The connector panel of an RF matching box meets the frame of its machine at two soft stops. Design the post that carries each soft tip.

- Datum: the outer face of the panel, which is 2 mm aluminium sheet. An M3 nut sits behind it on the post's axis.
- Tip: an acetal disc, 13.8 mm across and 7 mm long, with a 3.4 mm hole on its axis and a sunk seat for a screw head. Its front face must stand 13 mm from the panel.
- The frame may touch only the tip, never the post.
- Each stop is 16 mm across. The two stand 109 mm apart.
- Load: up to 100 N along the axis, with some sideways rubbing as the box is pushed home.
- Indoors, 5 to 40 C, in plain view.
- 600 a year.

The post sets the height of the tip and passes 100 N into thin sheet. It is turned from 16 mm stainless 303, which cuts freely and needs no finish where it shows.

The tip is 7 mm long and its face belongs at 13 mm, so it sits on a floor 6 mm thick. Above the floor, a pocket 14 mm across and 5 mm deep holds the tip sideways, with 0.1 mm of play all round. The tip therefore doesn't push the screw sideways; the screw's clamping force holds the post in place. The tip stands 2 mm proud of the rim, so the frame meets acetal and not steel.

A 3.4 mm hole through the floor lets one M3 screw clamp tip and post to the panel's nut.

The foot has a 1 mm chamfer, which leaves a face 14 mm across. Less the hole, that is 145 mm², so 100 N presses on the panel with about 0.7 MPa. The pocket's wall is only 1 mm thick, but the axial load doesn't pass through it.

CAD program (FreeCAD, mm):

```python
"""Stop post."""

import FreeCAD as App
import Part
from FreeCAD import Vector

CLEAR = {2: 2.4, 2.5: 2.9, 3: 3.4, 4: 4.5, 5: 5.5, 6: 6.6}
STOP_D = 16
STOP_H = 11
STOP_FLOOR = 6
TIP_D = 14
CHAMFER = 1


def disc(d, z0, z1):
    return Part.makeCylinder(d / 2, z1 - z0, Vector(0, 0, z0))


foot = Part.makeCone(STOP_D / 2 - CHAMFER, STOP_D / 2, CHAMFER)
post = foot.fuse(disc(STOP_D, CHAMFER, STOP_H))
post = post.cut(disc(TIP_D, STOP_FLOOR, STOP_H))
post = post.cut(disc(CLEAR[3], 0, STOP_FLOOR))

result = post.removeSplitter()
Part.show(result)
```
